A microscope's stage plate, 132 mm long, slides on a fixed, hard-anodised dovetail base of the same length, and this part fills the gap between them at the left and takes up play and wear for many years. The gap is 4.5 mm high, open below, and 3 mm wide, measured level, between parallel faces at 60 degrees to the level; three M2.5 set screws in the plate reach into it level from the left, at the middle of its height, 27, 62 and 97 mm from the plate's rear end. From the place where their ends are flush, the plate travels 23 mm back and 32 mm forward with this part, in grease, pushed with up to 40 / 3.6 = 11 N at 60 mm right of the centre line; make 2,000 a year.

The drive pushes off centre and tries to turn the plate. At the forward end 132 - 32 = 100 mm of guide is still engaged, so the faces carry 11 x 60 / 100 = 7 N. Brass bears that easily, and as the softer face it wears before the anodised base and is cheap to replace.

The section is a parallelogram with the guide's 60 degree slope, 4.4 mm high and 2.7 mm wide. That leaves 0.1 mm in height, and 0.3 mm in width for adjustment.

It runs the plate's full length, so all of the engaged guide is supported. The screws sit in three 2.55 mm dimples, which make the strip travel with the plate. All three stay over the base at both ends of the travel, so none can bend a free end.

Drawn strip already has the slopes. It only has to be sawn to 132 mm, dimpled in a jig and blackened.

The part in FreeCAD (millimetres):

```python
"""Y gib. X points right, Y up and Z to the front; the rear end is at z = -69."""

import FreeCAD as App
import Part
from FreeCAD import Vector
import math

RIGHT = Vector(1, 0, 0)
GIB_W = 2.7
GIB_H = 4.4
BEVEL = math.tan(math.radians(30))  # all dovetails are 60 degrees
STAGE_Y = (-63, 69)

Y_GIB = ((-STAGE_Y[1], -STAGE_Y[0]), (-42, -7, 28))


def prism(outline, z0, z1):
    """Extrudes the polygon through some points from z0 to z1."""
    points = [Vector(x, y, z0) for x, y in outline]
    face = Part.Face(Part.makePolygon(points + points[:1]))
    return face.extrude(Vector(0, 0, z1 - z0))


def hole_shape(d, depth, at, along):
    barrel = Part.makeCylinder(d / 2, depth + 0.5, at - along * 0.5, along)
    tip = Part.makeCone(d / 2, 0, 0.3 * d, at + along * depth, along)
    return barrel.fuse(tip)


GIB_SECTION = [(-y * BEVEL - back, y) for y, back in ((-GIB_H / 2, 0), (GIB_H / 2, 0), (GIB_H / 2, GIB_W), (-GIB_H / 2, GIB_W))]


def gib_dimples(screws):
    return [hole_shape(2.55, 1.9, Vector(-GIB_W - 1, 0, z), RIGHT) for z in screws]


def gib_strip(ends, screws):
    """Three set screws in its dimples hold it, and take up the play and wear of the guide."""
    strip = prism(GIB_SECTION, *ends)
    return strip.cut(gib_dimples(screws)).removeSplitter()


result = gib_strip(*Y_GIB)
Part.show(result)
```
